A rubber track on a slope mower runs round three wheels at the bottom. This beam carries them and ties them to the machine.

Datum: the track's middle plane, its mid-length, and the floor.

- End wheels: 80 mm radius, axles 107 mm up, sliding between 282 and 327 mm from mid-length for tensioning.
- Middle wheel: 68 mm radius, axle 95 mm up.
- Rims are 30 mm wide. M10 bolts hold each axle from both sides, against faces 39.2 mm from the middle plane. A separate inboard cheek, welded below the beam's top, provides the inner face.
- A vertical plate stands on the beam's top, 150 mm up and 91 to 96 mm inboard, and is joined to it along 580 mm.
- The track's guide horns reach 49 mm above the floor.
- The whole machine may stand on one track: 1.42 kN.
- Mud, stones and water; 1,000 a year, usable on either side.

The top and the outer cheek can be one piece with a single fold, which saves a long weld where the stones hit. I cut it from 4.76 mm S235 by laser and fold it with a 5 mm inside radius.

The top reaches 96 mm inboard to carry the vertical plate. There the load makes 1.42 kN × 94 mm = 133 N m, or 61 MPa over 580 mm of joint.

All three wheels stand higher than the top sheet, so it has windows 42 mm wide, 6 mm clear of each side of a rim. The end windows run out at the ends. Between them at least 268 mm of sheet remains, which carries the outer cheek's half of the load at under 40 MPa.

The cheek ends 68 mm above the floor, 19 mm over the horns, and its ends are rounded to 36 mm so that they don't catch. Slots 11 mm wide let the end axles travel their 45 mm; the middle axle has a plain 11 mm hole. The piece is symmetrical end to end, so it fits both sides.

The part in OpenSCAD (millimetres):

```openscad
// Track beam. Top and outer cheek in one fold; x = 0 is the middle of the track.

$fn = 96;

PLATE_T = 4.76;
BEND_R = 5;  // inside radius
EDGE_BREAK = 0.3;  // all cut edges: small blanks are tumbled, long ones brushed; drawn only on the long outlines that a hand meets
CLEAR = 11;  // clearance holes, M10
ENDS = [-1, 1];  // front, rear
FRAME_X = 295;
TRACK_X = 391;
LUG_H = 15;
BAND_T = 12;
TRACK_IN = LUG_H + BAND_T;  // height of the running face above the floor
IDLER_R = 80;
ROLLER_R = 68;
IDLER_Z = TRACK_IN + IDLER_R;
ROLLER_Z = TRACK_IN + ROLLER_R;
BEAM_HALF = 44;
BEAM_TOP = 150;
BEAM_BOTTOM = 68;
BEAM_END_Y = 328;
BEAM_END_R = 36;
AXLE_SLOT = [282, 327];
WINDOW_W = 42;
WINDOW_L = 140;
IDLER_WINDOW_Y = 204;
CORNER_R = 20;

inner = FRAME_X - TRACK_X;
cheek_z = BEAM_BOTTOM + BEAM_END_R;  // middle of the cheek's round ends
bend_x = BEAM_HALF - PLATE_T - BEND_R;  // axis of the bend
bend_z = BEAM_TOP - PLATE_T - BEND_R;
eps = 0.01;

// Section across the sheet, from the bend's axis outwards, with both ends broken.
module sheet_section() {
    r = BEND_R;
    R = BEND_R + PLATE_T;
    y = BEAM_END_Y;
    c = EDGE_BREAK;
    polygon([
        [r, -y + c], [r + c, -y], [R - c, -y], [R, -y + c],
        [R, y - c], [R - c, y], [r + c, y], [r, y - c]
    ]);
}

// The bend, with the flats that run from it into the cheek and the top.
module folded() {
    translate([bend_x, 0, bend_z]) rotate([90, 0, 0]) {
        rotate_extrude(angle = 90) sheet_section();
        rotate([90, 0, 0])
            linear_extrude(bend_z - cheek_z) sheet_section();
        rotate([0, 0, 90]) rotate([90, 0, 0]) translate([0, 0, -bend_x])
            linear_extrude(bend_x) sheet_section();
    }
}

// A disc of plate with both rims broken; hulled into round-cornered blanks.
module plate_disc(r) {
    hull() {
        cylinder(r = r - EDGE_BREAK, h = PLATE_T);
        translate([0, 0, EDGE_BREAK])
            cylinder(r = r, h = PLATE_T - 2 * EDGE_BREAK);
    }
}

// Round-ended cheek.
module cheek() {
    hull()
        for (e = ENDS)
            translate([BEAM_HALF - PLATE_T, e * BEAM_END_Y, cheek_z])
                rotate([0, 90, 0]) plate_disc(BEAM_END_R);
}

// Top plate, rounded at its inner corners; the other side lies within the fold's flat.
module top_plate() {
    hull()
        for (x = [inner + CORNER_R, CORNER_R / 2], e = ENDS)
            translate([x, e * (BEAM_END_Y - CORNER_R), BEAM_TOP - PLATE_T])
                plate_disc(CORNER_R);
}

// Slot along y, straight or flared.
module slot(length, h, r1 = WINDOW_W / 2, r2 = WINDOW_W / 2) {
    hull()
        for (e = ENDS)
            translate([0, e * (length - WINDOW_W) / 2, 0])
                cylinder(r1 = r1, r2 = r2, h = h);
}

// Window over an idler, open at the beam's end, with broken edges.
module idler_window() {
    r = WINDOW_W / 2;
    c = EDGE_BREAK + eps;
    translate([0, 0, BEAM_TOP - PLATE_T - eps]) {
        slot(2 * IDLER_R, PLATE_T + 2 * eps);
        slot(2 * IDLER_R, c, r1 = r + c, r2 = r);
    }
    translate([0, 0, BEAM_TOP - EDGE_BREAK])
        slot(2 * IDLER_R, c, r1 = r, r2 = r + c);
}

// Clearance hole through the cheek.
module cheek_hole(y, z) {
    translate([BEAM_HALF - PLATE_T - 1, y, z])
        rotate([0, 90, 0]) cylinder(d = CLEAR, h = PLATE_T + 2);
}

difference() {
    union() {
        folded();
        cheek();
        top_plate();
    }

    // slots of the end axles and the roller's hole
    for (e = ENDS)
        hull()
            for (y = AXLE_SLOT)
                cheek_hole(e * y, IDLER_Z);
    cheek_hole(0, ROLLER_Z);

    // windows in the top
    translate([0, 0, BEAM_TOP - PLATE_T - 1])
        slot(WINDOW_L, PLATE_T + 2);
    for (e = ENDS)
        translate([0, e * (IDLER_WINDOW_Y + IDLER_R), 0])
            idler_window();
}
```
